On a rotary table's crank shaft, a turning dial sits between two parts that must not turn against each other: a collar behind it and an index plate carrier in front. A stay has to join them past the dial. Distances are from the collar's front face toward the crank; radii are from the shaft.

- Collar: slot 18.08 mm wide, floor at radius 64 mm, open from −24 to 0 mm, M5 thread at −12 mm.
- Carrier: the same slot from 23.3 to 34 mm, M5 thread at 28.6 mm. Both threads are 12 mm deep.
- Dial: radius 69 mm, from 0.3 to 23 mm. Its thumb screw sweeps to radius 78 mm, from 8 to 23 mm.
- Index plate: begins at 39 mm.
- Load: someone leaning on the locked crank, 125 N × 85 mm = 10.6 Nm.
- Coolant and chips; 120 a year.

Leaning on the crank puts 10.6 Nm / 0.064 m = 166 N sideways on the stay, at the slot floors. It must carry that over the dial without letting the index plate move.

I mill it from C45 flat bar as a small bridge, 52 mm long, 18 mm wide and 27 mm high, and blacken it. The 18 mm width fits both slots with 0.08 mm of play, so the slots only guide the stay, and the screws must keep it still by friction. Tightened to 5.5 Nm, an M5 screw of class 8.8 presses its leg down with about 6 kN, which at a friction of 0.12 holds 720 N against the 166 N. The force also swings the stay about its screws, with 166 N × 40.6 mm = 6.7 Nm; the two seats, rubbing about 6 mm from the screws, hold 2 × 720 N × 6 mm = 8.6 Nm. That leaves little to spare, so the screws are tightened with a torque wrench.

The arch is 19 mm high. Its underside lies at radius 64 + 19 = 83 mm, 5 mm outside the sweep of the thumb screw. It runs from −1.7 to 24 mm, 1 mm past the dial's front.

That leaves a web 8 mm thick. Bent sideways over 30 mm it sees 166 × 30 / (8 × 18² / 6) = 12 MPa. Lying 23 mm outside the slot floors, it is also twisted, with about 13 MPa of shear. Both are low for C45.

Each leg has a 5.5 mm hole through its full height, for a long M5 screw put in from outside with the dial in place.

The model, in FreeCAD:

```python
"""Carrier stay.

x runs toward the crank, with the collar's front face at x = 256 (SLEEVE_END).
z points away from the shaft, from the slot floors at radius 64.
"""

import FreeCAD as App
import Part
from FreeCAD import Vector

DOWN = Vector(0, 0, -1)

SLEEVE_END = 256
DIAL_Y = (SLEEVE_END + 0.3, 279)
STAY_W = 18
STAY_H = 27
STAY_ARCH = 19
STAY_SPAN = (238, 290)
STAY_SCREW_YS = (244, 284.6)
STAY_SCREW_D = 5.5
STAY_ARCH_SPAN = (DIAL_Y[0] - 2, DIAL_Y[1] + 1)


def block(low, high):
    return Part.makeBox(*(b - a for a, b in zip(low, high)), Vector(*low))


stay = block((STAY_SPAN[0], -STAY_W / 2, 0), (STAY_SPAN[1], STAY_W / 2, STAY_H))
arch = block((STAY_ARCH_SPAN[0], -STAY_W, 0), (STAY_ARCH_SPAN[1], STAY_W, STAY_ARCH))
screws = [Part.makeCylinder(STAY_SCREW_D / 2, STAY_H, Vector(y, 0, STAY_H), DOWN) for y in STAY_SCREW_YS]

result = stay.cut([arch] + screws).removeSplitter()
Part.show(result)
```
